Structural core of a robot's fixed arm, which holds one end of a loaded pan. Positions are (forward, up) in mm from the shoulder's axis.

- Shoulder boss, on the inner face: a 48 pilot, four M6 screws on a 60 circle (ahead, behind, above, below) and two 5 mm dowels on the same circle, at (-21.2, 21.2) and (21.2, -21.2).
- Wrist block, on the outer face: two M5 screws at (220, -51 ± 24) and two 5 mm dowels at (220, -51 ± 12).
- Both sets of dowels stay in this part when the arm is taken apart.
- A sheet cover wraps round it. Its inner faces run through (228, -18.5), (116, -6.5), a 43.5 radius over the shoulder, (-43.5, -55), (55, -88) and (228, -83.5). Five M3 screws hold it, from outside.
- Load: 59 N at 412 forward, and 50 N at 575 when a guest leans on the pan.
- Painted, indoors.
- 400 a year, the same part left and right.

The load gives 53 N m at the shoulder and 29 N m at the wrist block. The plate stands on edge to it, so strength comes easily. At the wrist block's screws it is 65.5 mm deep, and with the holes taken off the stress is about 6 MPa.

The thickness of 10 mm comes from the fixings. The dowels are pressed in 7 mm deep, and the M3 threads for the cover are tapped into the plate's edge, which leaves 3.5 mm on either side of each. Thin sheet could do neither.

Aluminium 6061-T6 is light and takes these threads. The outline is laser-cut and follows the cover's inside with 0.3 mm of play, so the cover is backed all round. The pilot's hole is 48.4 mm, as the dowels do the locating; their holes are reamed to 4.98 mm for a press fit. The M3 threads are 9 mm deep. All other holes run straight through, so one part serves both arms.

CAD program (OpenSCAD, mm):

```openscad
// Arm plate, drawn in the robot's (y, z) as x and y: x runs backward and y up from the floor,
// with the shoulder's axis at (0, 717). Its thickness runs along z.

$fn = 180;
eps = 0.01;

SIDES = [-1, 1];  // below and above the wrist block's middle
CLEAR_5 = 5.5;  // ISO 273 clearance holes
CLEAR_6 = 6.6;
COARSE_3 = 0.5;  // ISO 261 pitch
TAP_DRILL_3 = 2.5;
DOWEL_PRESS = 4.98;
SHOULDER_Z = 717;
ARM_PLATE_T = 10;
ARM_SKIN = 1.5;
COVER_PLAY = 0.3;
ARM_R = 45;
ARM_END = -228;
ARM_END_TOP = 700;
ARM_END_H = 68;
ARM_CREASE = [-116, 712];
ARM_HEEL = 662;
ARM_BELLY = [-55, 628];
WRIST_Z = ARM_END_TOP - ARM_END_H / 2;
SHOULDER_PCD = 60;
ARM_PILOT_D = 48;
WRIST_SCREW_Y = -220;
WRIST_SCREW_PITCH = 48;

// The middle line of the arm's cover: from the wrist over the shoulder, and back along the underside.
half = ARM_SKIN / 2;
r = ARM_R - half;
dy = -ARM_CREASE[0];
dz = SHOULDER_Z - ARM_CREASE[1] + half;
slope = atan2(dz, dy) + atan(r / sqrt(dy^2 + dz^2 - r^2));
corner = [r, ARM_CREASE[1] - half + (dy + r) * tan(slope)];
ARM_PATH = [
    [ARM_END, ARM_END_TOP - half],
    [ARM_CREASE[0], ARM_CREASE[1] - half],
    corner,
    [r, ARM_HEEL],
    ARM_BELLY,
    [ARM_END, ARM_END_TOP - ARM_END_H + half]
];
ARM_RADII = [2, ARM_R - ARM_SKIN, 3, 3];

COVER_SCREWS = [[0, 0.2], [0, 0.87], [1, 0.38], [3, 0.5], [4, 0.75]];  // leg, part of the way
COVER_TAP = 9;

function ring(r, count, start = 0) =
    [for (k = [0 : count - 1]) r * [cos(start + 360 * k / count), sin(start + 360 * k / count)]];

function unit(v) = v / norm(v);
function left(a, b) = unit([a[1] - b[1], b[0] - a[0]]);

// The arc round corner b, at a distance to the left of a sheet's middle line.
function bend(a, b, c, t, r, off) =
    let (
        u = unit(b - a),
        v = unit(c - b),
        turn = atan2(cross(u, v), u * v),
        side = sign(turn),
        mid_r = r + t / 2,
        centre = b - u * mid_r * abs(tan(turn / 2)) + left(a, b) * mid_r * side,
        start = atan2(u[0], -u[1]),
        steps = ceil($fn * abs(turn) / 360) + 1
    )
    [for (i = [0 : steps])
        let (angle = start + turn * i / steps)
        centre - (side * mid_r - off) * [cos(angle), sin(angle)]];

// The line at a distance to the left of a sheet's middle line.
function strip_edge(path, t, radii, off) =
    let (last = len(path) - 1)
    [
        path[0] + left(path[0], path[1]) * off,
        for (k = [0 : len(radii) - 1])
            each bend(path[k], path[k + 1], path[k + 2], t, radii[k], off),
        path[last] + left(path[last - 1], path[last]) * off
    ];

// Round holes through the plate.
module holes(d, spots) {
    for (p = spots)
        translate([p[0], p[1], -eps])
            cylinder(d = d, h = ARM_PLATE_T + 2 * eps);
}

// A hole down from the origin.
module bore(d, depth) {
    translate([0, 0, -depth])
        cylinder(d = d, h = depth + eps);
}

// A blind M3 thread, with its core hole three pitches deeper.
module tapped(depth) {
    bore(3, depth);
    bore(TAP_DRILL_3, depth + 3 * COARSE_3);
}

// A place on the plate's edge, a part of the way along one of the cover's legs, looking outward.
module on_arm(leg, part) {
    a = ARM_PATH[leg];
    b = ARM_PATH[leg + 1];
    out = left(a, b);
    p = a + (b - a) * part - out * (ARM_SKIN / 2 + COVER_PLAY);
    translate([p[0], p[1], ARM_PLATE_T / 2])
        rotate([0, 90, atan2(out[1], out[0])])
            children();
}

difference() {
    linear_extrude(ARM_PLATE_T)
        polygon(strip_edge(ARM_PATH, ARM_SKIN, ARM_RADII, -ARM_SKIN / 2 - COVER_PLAY));

    // shoulder
    translate([0, SHOULDER_Z, 0]) {
        holes(ARM_PILOT_D + 0.4, [[0, 0]]);
        holes(CLEAR_6, ring(SHOULDER_PCD / 2, 4));
        holes(DOWEL_PRESS, ring(SHOULDER_PCD / 2, 2, 45));
    }

    // wrist block
    translate([WRIST_SCREW_Y, WRIST_Z, 0]) {
        holes(CLEAR_5, [for (a = SIDES) [0, a * WRIST_SCREW_PITCH / 2]]);
        holes(DOWEL_PRESS, [for (a = SIDES) [0, a * WRIST_SCREW_PITCH / 4]]);
    }

    // cover screws
    for (spot = COVER_SCREWS)
        on_arm(spot[0], spot[1])
            tapped(COVER_TAP);
}
```
